This block carries a rotary evaporator's tilting head up and down inside a round column. Datum: column axis and the block's underside.

- Guides: two rods, 42 mm to each side, 20 mm behind. Two ball bushings on each, 28 mm across, 30 mm long.
- A bridge stops the block's top after 130 mm; its underside is 200 mm up at the start.
- Lift: a 26 mm thrust bearing pushes up at 38 mm, 2 mm behind the axis, on a 22 mm coupling. The 12 mm screw continues upward.
- Head: 25 mm axle from the front, 26 mm right, 31 mm up, ending 18 mm before the axis. Wires leave its end, upward. A hand knob with M8 stud, from the right, 41 mm in front and 60 mm up, locks it against 3 N m.
- Tilt stop: an M5 screw from the right, 25 mm in front and 31 mm up, reaches into the axle. It also keeps the axle from sliding out.
- Motor: its bracket hangs under the block on four M4 screws, 21 mm to each side, 10 and 30 mm behind. The coupling's set screw is reached from the front, 9 mm up.
- Limit switch: 17 mm in front, 8 mm left, on two M2 screws 9.5 mm apart, 61.5 mm up. Earth lead: M4 screw from behind, 20 mm left, 62 mm up.
- Column tube: 138 mm bore, varying slightly, held front and rear by M4 screws 10 and 52 mm up. Those in front sit 26 mm right, those behind in the middle.
- Load: 150 N, tipping the block with 22 N m.
- 1,000 yearly.

Rods, screw and wires all run upward, so one section serves the whole height: a 70 mm slice of aluminium extrusion, then bored and slit.

Seventy millimetres puts the bushings' centres 40 mm apart. The 22 N m then loads each with 22 / 0.04 / 2 = 275 N. The thrust bearing sits in a 27 mm pocket from below, and a 22 mm well takes the wires up from the axle's end.

The axle is gripped by a jaw cut from the block itself, hinged on a 4 mm web at its foot. The stud pulls at twice the axle's height above the hinge, which doubles its force. At 2 N m on the knob it pulls 2 N m / (0.2 x 8 mm) = 1,250 N, so the axle sees 2,500 N. With friction of 0.15 on both sides that holds 9 N m, three times the need.

The front is curved to 69 mm radius and seats the tube. The rear lug stops 3 mm short; two threaded holes there take bushes that are screwed out to meet whatever bore arrives.

The part in build123d (millimetres):

```python
"""Carriage. x runs right and y to the rear from the column's axis; z counts from the bench, with the block's underside at 240.
Only COLUMN_X and PIVOT_X count from the water bath's centre."""

from math import radians, sin, tan
from build123d import *

UP = (Align.CENTER, Align.CENTER, Align.MIN)
DOWN = (Align.CENTER, Align.CENTER, Align.MAX)
CUT = Mode.SUBTRACT
COLUMN_X = -248
HOOD_R = 72
HOOD_WALL = 3
HOOD_IN = HOOD_R - HOOD_WALL
RAIL_Y = 20
RODS = [(-42, RAIL_Y), (42, RAIL_Y)]
CARRIAGE_Z, CARRIAGE_H, CARRIAGE_BAR, CARRIAGE_SIDE, CARRIAGE_NOSE = 240, 70, 34, 54, -17
LUG_Y, ADJUSTER_D, ADJUSTER_L = HOOD_IN - 3, 8, 12  # the outer column seats on the carriage's front; two bushes are screwed out to meet it at the rear
CARRIAGE_TOP = CARRIAGE_Z + CARRIAGE_H
LINER_D = 28
WIRE_WELL_Y = -7
WIRE_WELL_D = 22
LEAD_Y = 2
LEAD_D = 12
LEAD_START = 260
LEAD_HEAD_D, LEAD_FOOT, LEAD_HEAD_H, THRUST_T, THRUST_D, ACCESS_D = 22, 241, 33, 4, 27, 6
COUPLING_SCREW, CROSS_PIN = (Pos(LEAD_HEAD_D / 2, 0, z) * Rot(0, 90, 0) for z in (LEAD_FOOT + 8, LEAD_START + 7))
THRUST_FACE = LEAD_FOOT + LEAD_HEAD_H + THRUST_T
CHASSIS_SCREWS = [(x, RAIL_Y + y) for x in (-21, 21) for y in (-10, 10)]
SWITCH_PITCH = 9.5
SWITCH_REACH = 8.5
PIVOT_X = -222
PIVOT_Z = 271
AXLE_X = PIVOT_X - COLUMN_X
AXLE_D = 25
TILT_STOP_Y = -25
CLAMP_X = 47
CLAMP_Y = -41
CLAMP_Z = 300
JAW_X, JAW_Y, JAW_SLOT, JAW_SLIT, JAW_HINGE = 30, -33.5, 6, 2, 4
HOOD_SCREW_Z = (250, 292)
UPPER_SWITCH = Pos(-8, CARRIAGE_NOSE, CARRIAGE_TOP - SWITCH_REACH) * Rot(90, 0, 0)
ACCESS = Pos(0, CARRIAGE_NOSE, COUPLING_SCREW.position.Z) * Rot(90, 0, 0)
JAW_SEAT = Pos(CLAMP_X, CLAMP_Y, CLAMP_Z) * Rot(0, 90, 0)
CARRIAGE_BOND = Pos(-20, RAIL_Y + CARRIAGE_BAR / 2, CARRIAGE_TOP - 8) * Rot(-90, 0, 0)


def radial(angle, r, z):
    """A place at radius r whose z axis points outward."""
    return Rot(0, 0, angle) * Pos(r, 0, z) * Rot(0, 90, 0)


def section(points):
    """A closed outline. (u, v) is a corner, (u, v, R) a rounded corner, (u, v, um, vm) an arc through (um, vm)."""
    marks = []
    for i, p in enumerate(points):
        here = Vector(p[:2])
        if len(p) == 3:
            a, b = ((Vector(q[:2]) - here).normalized() for q in (points[i - 1], points[(i + 1) % len(points)]))
            half = radians(a.get_angle(b)) / 2
            marks += [(here + a * p[2] / tan(half), None), (here + b * p[2] / tan(half), here + (a + b).normalized() * p[2] * (1 / sin(half) - 1))]
        else:
            marks.append((here, Vector(p[2:]) if len(p) == 4 else None))
    ends = zip(marks[-1:] + marks, marks)
    return Face(Wire([Edge.make_line(a, b) if mid is None else Edge.make_three_point_arc(a, mid, b) for (a, _), (b, mid) in ends]))


def carriage_plan():
    with BuildSketch() as plan:
        with Locations((0, RAIL_Y)):
            SlotCenterToCenter(RODS[1][0] - RODS[0][0], CARRIAGE_BAR)
        add(section([(7, RAIL_Y), (7, -HOOD_R), (CARRIAGE_SIDE, -HOOD_R), (CARRIAGE_SIDE, RAIL_Y)]))
        add(section([(-20, RAIL_Y), (-20, CARRIAGE_NOSE, 2), (20, CARRIAGE_NOSE), (20, RAIL_Y)]))
        with Locations((0, (RAIL_Y + LUG_Y) / 2)):
            Rectangle(18, LUG_Y - RAIL_Y)
        Circle(HOOD_IN, mode=Mode.INTERSECT)
        with Locations((AXLE_X, WIRE_WELL_Y)):
            Circle(WIRE_WELL_D / 2, mode=CUT)
    return plan.sketch


with BuildPart() as carriage:
    with BuildSketch(Plane.XY.offset(CARRIAGE_Z)):
        add(carriage_plan())
        with Locations(*RODS):
            Circle(LINER_D / 2, mode=CUT)
        with Locations((0, LEAD_Y)):
            Circle(LEAD_D / 2 + 0.25, mode=CUT)
    extrude(amount=CARRIAGE_H)
    with Locations((0, LEAD_Y, THRUST_FACE)):
        Cylinder(THRUST_D / 2, CARRIAGE_H, align=DOWN, mode=CUT)
    with Locations(ACCESS):
        Hole(ACCESS_D / 2, 10)  # for the coupling's set screw
    with Locations([(x, y, CARRIAGE_Z) for x, y in CHASSIS_SCREWS]):
        Hole(2, 12)
    with Locations(Pos(AXLE_X, WIRE_WELL_Y, PIVOT_Z) * Rot(90, 0, 0)):
        Cylinder(AXLE_D / 2, HOOD_R, align=UP, mode=CUT)
    with BuildSketch(Plane.XZ.offset(-JAW_Y - JAW_SLIT / 2)):  # the tilt clamp's jaw, hinged at its foot
        with Locations((JAW_X + JAW_SLOT / 2, CARRIAGE_TOP)):
            SlotOverall(2 * (CARRIAGE_H - JAW_HINGE), JAW_SLOT, rotation=90)
        with Locations((CLAMP_X + 10, CLAMP_Z + 5)):
            RectangleRounded(20, 30, JAW_SLOT / 2)
    extrude(amount=HOOD_R, mode=CUT)
    with Locations((JAW_X, JAW_Y, CARRIAGE_Z)):
        Box(CARRIAGE_SIDE, JAW_SLIT, CARRIAGE_H, align=Align.MIN, mode=CUT)
    with Locations(JAW_SEAT):
        Hole(4.5, CLAMP_X - JAW_X - 1)
        Hole(4, CLAMP_X)
    with Locations(Pos(CARRIAGE_SIDE, TILT_STOP_Y, PIVOT_Z) * Rot(0, 90, 0)):
        Hole(2.5, 20)
    for z in HOOD_SCREW_Z:
        with Locations(Pos(AXLE_X, -64, z) * Rot(90, 0, 0)):
            Hole(2, 14)
        with Locations(radial(90, LUG_Y, z)):
            Hole(ADJUSTER_D / 2, ADJUSTER_L + 2)
    with Locations(CARRIAGE_BOND):
        Hole(2, 9)
    with Locations(UPPER_SWITCH), GridLocations(SWITCH_PITCH, 0, 2, 1):
        Hole(1, 5)

result = carriage.part
```
